Between a motor's shaft and a removable wafer rotor, this part centres and drives the rotor at 2,600 rpm with up to 3.9 N m, and a dry PTFE shaft seal runs on it. On its seating face, the rotor's 90 mm hub has a recess 30 mm across and 7.5 mm deep and two 6.1 mm pin holes, 13 mm deep, 30 mm left and 34 mm right of the axis, seen from the front with the shaft's key at the top; one M8 bolt through the hub pulls into the shaft. Behind the face, the 19 mm shaft begins at 6 mm, its 6 mm key stands 2.5 mm proud from 9 to 29 mm, the bowl's wall with a 43 mm throat begins at 14 mm, the seal, 30 mm inside, fills 21 to 28 mm, and a spacer on the shaft ends at 32 mm. Deionised water wets the front and must not reach the shaft; annual quantity is 300.

A dry seal rubs here at π × 30 mm × 2,600 / 60 = 4.1 m/s, so its track must be hard as well as stainless. I turn the plate from 17-4PH and age it to H900, about 44 HRC. A dry PTFE lip wants 55 HRC or more, so the bare steel is some 11 HRC too soft and would wear into a groove. I therefore undercut the sleeve to 29.7 across from 18 to 29 behind the face, spray it there with chromium oxide, seal the coat's pores and grind it back to 30. The coat has about 1,200 HV, twice the 600 HV or so of 55 HRC. It reaches past the seal at both ends, and a land of 1 keeps its edge off the end's taper.

The flange is 90 across, like the rotor's hub, and 8 thick, which leaves 6 to the bowl's wall. A nose 29.96 across and 7 high centres the rotor. Two seats of 5.98 hold 6 mm drive pins, at 30 and 34 from the axis, so the balanced rotor fits one way only. At peak torque each pin takes 3.9 / 0.064 = 61 N.

Behind the flange a 30 mm sleeve, 24 long, reaches the spacer; its end tapers to lead it into the seal's lip. A keyway 2.8 deep runs through the 19 mm bore. A face groove 1.6 deep squeezes a 2 mm O-ring by 20% and keeps water from the shaft.

CAD program (FreeCAD, mm):

```python
"""Drive plate."""

import FreeCAD as App
import Part
from FreeCAD import Vector

HUB_D = 90
NOSE_D = 30
NOSE_H = 7
DRIVE_PINS = [(-30, 0), (34, 0)]  # unequal, so that the rotor goes on one way only
DRIVE_PIN_SEAT = 5.98
DRIVE_T = 8
SLEEVE_L = 24  # drawn as finished: from 18 to 29 behind the face its outside is a ground coat of chromium oxide, 0.15 thick
SHAFT_D = 19
KEY_W = 6
HUB_GROOVE, KEYWAY_H = (18, 20.7, 1.6), 2.8  # radii and depth of the O-ring's groove; DIN 6885


def turned(profile):
    """A profile (radius, z), revolved about z."""
    points = [Vector(r, 0, z) for r, z in profile]
    face = Part.Face(Part.makePolygon(points + points[:1]))
    return face.revolve(Vector(0, 0, 0), Vector(0, 0, 1), 360)


nose, bore, end, (inner, outer, deep) = NOSE_D / 2 - 0.02, SHAFT_D / 2, -DRIVE_T - SLEEVE_L, HUB_GROOVE

body = turned([
    (bore, NOSE_H),
    (nose - 1, NOSE_H),
    (nose, NOSE_H - 1),
    (nose, 0),
    (HUB_D / 2, 0),
    (HUB_D / 2, -DRIVE_T),
    (NOSE_D / 2, -DRIVE_T),
    (NOSE_D / 2, end + 2),
    (NOSE_D / 2 - 1, end),
    (bore, end),
])

# Fillet between the sleeve and the plate
corner = [
    e for e in body.Edges
    if isinstance(e.Curve, Part.Circle)
    and abs(e.Curve.Radius - NOSE_D / 2) < 1e-4
    and abs(e.Curve.Center.z + DRIVE_T) < 1e-4
]
body = body.makeFillet(1, corner)

groove = turned([(inner, 0), (inner, -deep), (outer, -deep), (outer, 0)])
keyway = Part.makeBox(KEY_W, bore + KEYWAY_H, NOSE_H - end, Vector(-KEY_W / 2, 0, end))
body = body.cut(groove).cut(keyway)
for x, y in DRIVE_PINS:
    body = body.cut(Part.makeCylinder(DRIVE_PIN_SEAT / 2, DRIVE_T, Vector(x, y, -DRIVE_T)))

result = body
Part.show(result)
```
